- Gripping face of a robot gripper's finger. Datum: the finger's tip pivot, x outward, y toward the tip.
- Carrier: an aluminium blade 21 mm wide, x −5.9 to −1.2, ending at y 69.3. A foot 14 mm wide stands behind it up to y 19. Below y 6.2 another piece begins.
- Opposite pad: a mirror image. Closed, the pivot stands 7.8 mm from the mirror plane, and the two faces should just meet. Each finger can run on 2.6 mm past that point before its stop.
- Load: 125 N pressing, with 25 N along the face in any direction. It needs a friction of at least 0.2 on metal, glass and plastic.
- It must not peel off when dragged over an edge.
- Indoors, handled by students; 1,600 a year.

Friction and toughness against peeling decide this part. Silicone grips smooth surfaces, and moulding it round the primed blade gives both a bond and a wrap that covers the bond's edges at the sides and top.

The pad is 65 × 27 × 7.5 mm. Its face lies 7.7 mm from the pivot, 0.1 mm short of the mirror plane, so at that point two pads stand about 0.2 mm apart. They meet when each finger runs on by 0.1 mm, of the 2.6 mm it has. In front of the blade the silicone is 1.8 mm thick: soft enough to settle on a part, thin enough not to let it wander. It is 3 mm thick at the sides, 2.5 mm over the tip and 1 mm at the back.

At 125 N over the whole face the pressure is 125 / (65 × 27) = 0.07 MPa. A small part loads it far more, so wear will start there.

The pad begins at y 6.8, clear of the piece below, and leaves an opening for the foot. The front edges are rounded 0.6 mm and the back ones 1.4 mm.

CAD program (build123d, mm):

```python
"""Pad."""

import functools
import math
from build123d import *

PHALANX_W = 14
PHALANX_OUT = 11.8
SEAT_Y = 6.2
FOOT_TOP, FOOT_KNEE, FOOT_LOW, FOOT_ROUND, FOOT_FLARE, FOOT_COVE = 19, 3, 14.8, 3, 2.5, 2.1
BLADE_X, BLADE_W, BLADE_TOP = (-5.9, -1.2), 21, 69.3
PAD_FACE, PAD_T, PAD_Y, PAD_L, PAD_W, PAD_CORNER, PAD_ROUNDS = -7.7, 7.5, 6.8, 65, 27, 2.5, (0.6, 1.4)


def belt(wheels):
    """A face whose edge runs anticlockwise on tangents round circles (x, y, r); r < 0 is a hollow, 0 a sharp corner."""
    runs, edges = [], []
    for (x0, y0, r0), (x1, y1, r1) in zip(wheels, wheels[1:] + wheels[:1]):
        way = math.atan2(y1 - y0, x1 - x0) - math.asin((r1 - r0) / math.hypot(x1 - x0, y1 - y0))
        out = Vector(math.sin(way), -math.cos(way))
        runs.append((Vector(x0, y0) + out * r0, Vector(x1, y1) + out * r1, r1))
    for (start, end, r), (onward, _, _) in zip(runs, runs[1:] + runs[:1]):
        edges.append(Edge.make_line(start, end))
        if r:
            edges.append(Edge.make_tangent_arc(end, end - start, onward))
    return Face(Wire(edges))


def rounded(corners):
    """A face from anticlockwise corners (x, y, radius)."""
    wheels, points = [], [Vector(x, y) for x, y, _ in corners]
    for k, (_, _, r) in enumerate(corners):
        a, b = (points[k] - points[k - 1]).normalized(), (points[(k + 1) % len(points)] - points[k]).normalized()
        turn = a.cross(b).Z
        wheels.append(wheel(points[k] + (b - a) * (r / abs(turn)), math.copysign(r, turn)))
    return belt(wheels)


def wheel(at, r):
    return (at.X, at.Y, r)


def fingertip_outline(cove=FOOT_COVE):
    front, back = BLADE_X
    return rounded([(front, SEAT_Y, 0), (PHALANX_OUT, SEAT_Y, 0), (PHALANX_OUT, FOOT_LOW, FOOT_ROUND), (FOOT_KNEE, FOOT_TOP, 0), (back, FOOT_TOP, cove), (back, BLADE_TOP, 0.5), (front, BLADE_TOP, 0.5)])


@functools.cache
def fingertip_blank():
    """The carrier's blade and foot, which are cut out of the pad."""
    back, side = BLADE_X[1], PHALANX_W / 2
    with BuildPart() as tip:
        extrude(fingertip_outline(), BLADE_W / 2, both=True)
        with BuildSketch(Plane.XZ):
            with Locations(*[(back + 10, s * (side + 10)) for s in (1, -1)]):
                RectangleRounded(20, 20, FOOT_FLARE)
        extrude(amount=-2 * FOOT_TOP, mode=Mode.SUBTRACT)
    return tip.part


@functools.cache
def pad_form():
    with BuildPart() as form:
        with BuildSketch(Plane.YZ.offset(PAD_FACE)):
            with Locations((PAD_Y + PAD_L / 2, 0)):
                RectangleRounded(PAD_L, PAD_W, PAD_CORNER)
        extrude(amount=PAD_T)
        for end, r in zip((0, -1), PAD_ROUNDS):
            fillet(form.faces().sort_by(Axis.X)[end].edges(), r)
    return form.part


with BuildPart() as pad:
    add(pad_form())
    add(fingertip_blank(), mode=Mode.SUBTRACT)

result = pad.part
```
